Design the fixed base of an outrunner drone motor. Heights count up from its mounting face, which four M4 screws hold from below on a 46 mm circle, at 45° to the arm. It stands on a shelf 50 mm wide, which reaches 28.5 mm out at 0° and 42 mm out at 180°.

It carries two 15 × 28 × 7 mm bearings. The lower is pressed in, fills 0 to 7 mm and takes 165 N of upward thrust. The upper fills 23.5 to 30.5 mm and must slide, on 1.9 mm of shim and wave washer. The stator has a 36.06 mm bore, is 18 mm high and sits at 12 mm; its coils hang 3 mm lower.

The turning bell is 112 mm across and its rim ends at 13 mm. The magnet ring inside it is 109 mm across and hangs down to 11 mm. Rain runs off the bell and must stay out of the base. Cooling air comes from below. Three 3.5 mm leads rise 37 to 46 mm out along the arm's line (0°). A plug stands under the base between 20° and 60°, 23 to 50 mm out, and must be kept dry. The pod below is 122 mm across. We build 180 a year.

Both bearings have to run true to each other, which makes this a lathe job in 6061-T6, with milling afterwards for the dish and holes.

A central post, 36 mm across, carries the stator outside and the bearings inside, with 4 mm of wall. The lower bearing pushes up against a shoulder bored 25 mm: 165 N on 125 mm² is 1.3 MPa. Its seat is drawn at 28 mm and bored to M7, up to 0.021 mm under that, for the press. The upper seat is 0.02 mm larger than its bearing, so the ring slides on its spring. A 40 mm step at 12 mm height sets the stator.

Round the post lies a dish with a 1.5 mm floor, and a 7 mm thick hub for the M4 threads. The rim slopes from 116 mm to 111 mm at its top. That is inside the bell's 112 mm, so drips fall outside the dish. Inside, the rim is 110 mm across, which clears the magnet ring by 0.5 mm a side.

Six 24 mm windows let air in, and the one at 0° passes the leads. The shelf covers half of the window at 180° and a quarter of those at 135° and 225°, so the air has about five windows' worth. The floor stays shut at 45°, over the plug, and at 315°.

The model, in build123d:

```python
"""Motor base."""

import math
from functools import cache
from build123d import *

EDGE = 0.5  # lead-in chamfers
BASE_D, BASE_RIM, BASE_H, BASE_FLOOR, BASE_GROOVE = 116, 3, 12, 1.5, (4, 1.6, 0.8)  # groove: height, width, depth
BASE_LIP_D, BASE_SLOPE_Z = 111, 7  # the rim slopes in under the bell, so the bell's run-off falls outside the dish
HUB_D, HUB_H, STEP_D, POST_D, POST_H, SHOULDER_D = 56, 7, 40, 36, 31, 25
BASE_PCD, BASE_WINDOW_D, BASE_WINDOW_R = 46, 24, 41.5
BASE_WINDOWS = (0, 90, 135, 180, 225, 270)  # the floor is shut at 45°, above the plug, and at 315°
BEARING_6902, BEARING_TOP, BEARING_SLIP = (15, 28, 7), 30.5, 0.02  # one ring of each bearing is pressed, the other slips on
WAVE_H = 1.4
SHIM = (28, 20, 0.5)
UP, DOWN = (Align.CENTER, Align.CENTER, Align.MIN), (Align.CENTER, Align.CENTER, Align.MAX)


def sin(angle):
    return math.sin(math.radians(angle))


def cos(angle):
    return math.cos(math.radians(angle))


def turn(point, angle):
    return (point[0] * cos(angle) - point[1] * sin(angle), point[0] * sin(angle) + point[1] * cos(angle))


def ring_of(count, diameter, start=0):
    return [turn((diameter / 2, 0), start + 360 * k / count) for k in range(count)]


def spin(profile, mode=Mode.ADD):
    """Revolves an outline of (radius, z) about the z axis."""
    with BuildSketch(Plane.XZ) as section:
        Polygon(*profile, align=None)
    revolve(section.sketch, Axis.Z, mode=mode)


def bores(points, z, diameter, depth):
    """Upright holes from z: downward, or upward if depth is negative."""
    with Locations(*[(x, y, z) for x, y in points]):
        Cylinder(diameter / 2, abs(depth), align=DOWN if depth > 0 else UP, mode=Mode.SUBTRACT)


def tube(outside, inside, length):
    with BuildPart() as piece:
        Cylinder(outside / 2, length, align=UP)
        Cylinder(inside / 2, length, align=UP, mode=Mode.SUBTRACT)
    return piece.part


BASE_SCREWS = ring_of(4, BASE_PCD, 45)
SHAFT_D, BEARING_D, BEARING_W = BEARING_6902
UPPER_BEARING_Z, UPPER_SEAT_R = BEARING_TOP - BEARING_W, (BEARING_D + BEARING_SLIP) / 2
SHIM_Z = UPPER_BEARING_Z - WAVE_H - SHIM[2]
BASE_OUTSIDE = [(POST_D / 2 - EDGE, POST_H), (POST_D / 2, POST_H - EDGE), (POST_D / 2, BASE_H), (BASE_LIP_D / 2, BASE_H), (BASE_D / 2, BASE_SLOPE_Z)]
LOWER_SEAT = [(BEARING_D / 2 + EDGE, 0), (BEARING_D / 2, EDGE), (BEARING_D / 2, BEARING_W), (SHOULDER_D / 2, BEARING_W)]
UPPER_SEAT = [(UPPER_SEAT_R + EDGE, POST_H), (UPPER_SEAT_R, POST_H - EDGE), (UPPER_SEAT_R, SHIM_Z), (SHOULDER_D / 2, SHIM_Z)]
BASE_WINDOW_PLACES = [turn((BASE_WINDOW_R, 0), angle) for angle in BASE_WINDOWS]


@cache
def make_motor_base():
    """The lower bearing gives the thrust to the shoulder in the post; the upper one floats on a wave washer."""
    with BuildPart() as base:
        spin([*BASE_OUTSIDE, (BASE_D / 2, 0), *LOWER_SEAT, *reversed(UPPER_SEAT)])
        with Locations((0, 0, BASE_GROOVE[0])):
            add(tube(BASE_D + 2, BASE_D - 2 * BASE_GROOVE[2], BASE_GROOVE[1]), mode=Mode.SUBTRACT)
        for z, diameter in ((BASE_FLOOR, HUB_D), (HUB_H, STEP_D)):
            with Locations((0, 0, z)):
                add(tube(BASE_D - 2 * BASE_RIM, diameter, BASE_H), mode=Mode.SUBTRACT)
        bores(BASE_WINDOW_PLACES, BASE_FLOOR, BASE_WINDOW_D, BASE_FLOOR)
        bores(BASE_SCREWS, HUB_H, 4, HUB_H)
    return base.part


result = make_motor_base()
```
